An oil-filled thruster for 300 m needs a front end that carries a bearing and a pressure-balancing piston. Datum: the front face of the motor tube, on its axis; plus is forward.

- Tube: 55 mm outside, 47 mm bore, opened to 48.4 mm for the first 9 mm. Three countersunk M3 holes lie 5 mm behind its face, 120° apart.
- Bearing 608 (22 x 7 mm), from -20 to -13.
- Piston for a 19 mm bore, 8 mm long. Its rear face travels from -13 to +1. Its spring, 12 mm across, bears at +19.
- The piston's 5 mm stem must be flush with the front at mid-stroke, at +28, as a gauge.
- The sea must reach the piston's front side.
- Oil stands up to 0.7 bar above the sea. Propeller thrust of 80 N and 20 N of bearing preload push forward.
- Low drag in salt water. Two per vehicle, 60 a year.

Bearing, piston and tube must share one axis, so I turn the whole part from 6061-T6 bar, then hard anodise and paint it. Oil balances the depth, so no wall has to resist 3 MPa.

From behind there is a 22 mm bearing seat with a shoulder, then a 19 mm cylinder 32 mm long, then a 5.3 mm hole for the stem. A 2.5 mm slanting hole lets the sea in beside the spring. Outside, a half sphere of 27.5 mm radius continues the tube and ends at +28, level with the stem.

The spigot has two steps. The wider one fits the tube's opened mouth and carries three M3 threads. The narrower one carries a 44 x 2 mm O-ring, which passes the screw holes unsqueezed because the mouth is wider than the ring. Oil pushes with 0.07 x 1,735 = 121 N. With thrust and preload that makes 221 N, or 74 N in shear on each screw.

The part in CadQuery (millimetres):

```python
"""Pod nose. It stands along z, with plus forward; the front face of the motor tube, the brief's datum, is at z = 188."""

import math
import cadquery as cq

COAT_ROOM = 0.04  # both faces of a wetted fit are anodised, and together grow this much into its gap
SEAT_W = 2.7
SEAT_DEPTH = 1.5
PITCH = {3: 0.5, 4: 0.7, 5: 0.8, 6: 1, 8: 1.25}
POD_R = 27.5
POD_Z = (66, 188)
POD_NOSE_Z = 216
POD_BORE_R, POD_SPIGOT_L, POD_SCREW_AT, POD_GROOVE_AT = 23.5, 20, 5, 13
POD_PILOT_R = 24.2
POD_PILOT_L = 9
BEARING_Z = (POD_Z[0] + POD_SPIGOT_L - 7, POD_Z[1] - POD_SPIGOT_L)


def turn(points):
    """Revolves a section of (radius, length along the axis) points."""
    return cq.Workplane("XZ").polyline(points).close().revolve(360, (0, 0), (0, 1))


def hole(d, depth, lead=0.6):
    """A cutter for a drilled hole that goes in against z; depth is to the end of the full diameter."""
    r = d / 2
    return turn([(0, -depth - r * math.tan(math.radians(31))), (r, -depth), (r, lead), (0, lead)])


def tapped(m, depth):
    """A drilled hole with its thread at the major diameter."""
    step = PITCH[m]
    drilled = hole(round(m - step + 0.01, 1), round(depth + 1.6 * step, 1))
    return drilled.union(turn([(0, -depth), (m / 2, -depth), (m / 2, 0.6), (0, 0.6)]))


POD_SCREW_ANGLES = (60, 180, 300)
POD_SPIGOT_R = POD_BORE_R - 0.03 - COAT_ROOM
POD_STEP_R = POD_PILOT_R - 0.05 - COAT_ROOM
POD_GROOVE_R = POD_BORE_R - SEAT_DEPTH
POD_SCREW_Z = (POD_Z[0] + POD_SCREW_AT, POD_Z[1] - POD_SCREW_AT)
POD_SPIGOT = [(POD_STEP_R, 0), (POD_STEP_R, POD_PILOT_L - 0.8), (POD_SPIGOT_R, POD_PILOT_L + 0.5), (POD_SPIGOT_R, POD_SPIGOT_L - 1.6), (POD_SPIGOT_R - 0.6, POD_SPIGOT_L)]
NOSE_OUTSIDE = [(0, BEARING_Z[1]), *[(r, POD_Z[1] - z) for r, z in POD_SPIGOT[::-1]], (POD_R, POD_Z[1]), (POD_R, POD_NOSE_Z - POD_R)]
CYLINDER_R = 9.5
CYLINDER_Z = (BEARING_Z[1] + 7, POD_NOSE_Z - 9)
TELLTALE_D = 5
TELLTALE_BORE_R = TELLTALE_D / 2 + 0.15
NOSE_INSIDE = [(0, BEARING_Z[1]), (11.4, BEARING_Z[1]), (11, BEARING_Z[1] + 0.4), (11, CYLINDER_Z[0]),  # 608, H7
               (CYLINDER_R + 0.4, CYLINDER_Z[0]), (CYLINDER_R, CYLINDER_Z[0] + 1.1), (CYLINDER_R, CYLINDER_Z[1]), (TELLTALE_BORE_R, CYLINDER_Z[1]), (TELLTALE_BORE_R, POD_NOSE_Z), (0, POD_NOSE_Z)]


def make_pod_nose():
    dome_z = POD_NOSE_Z - POD_R
    mid = POD_R * math.sqrt(0.5)
    nose = (
        cq.Workplane("XZ")
        .polyline(NOSE_OUTSIDE)
        .threePointArc((mid, dome_z + mid), (0, POD_NOSE_Z))
        .close()
        .revolve(360, (0, 0), (0, 1))
        .cut(turn(NOSE_INSIDE))
    )

    groove = (
        cq.Workplane("XY", origin=(0, 0, POD_Z[1] - POD_GROOVE_AT - SEAT_W))
        .circle(POD_GROOVE_R + 9)
        .circle(POD_GROOVE_R)
        .extrude(SEAT_W)
    )
    nose = nose.cut(groove)

    screw = tapped(3, 6).rotate((0, 0, 0), (0, 1, 0), 90).translate((POD_STEP_R, 0, POD_SCREW_Z[1]))
    for angle in POD_SCREW_ANGLES:
        nose = nose.cut(screw.rotate((0, 0, 0), (0, 0, 1), angle))

    vent = hole(2.5, 8.5).translate((0, 0, POD_R)).rotate((0, 0, 0), (0, 1, 0), -22).translate((0, 0, dome_z))
    return nose.cut(vent)


result = make_pod_nose()
```
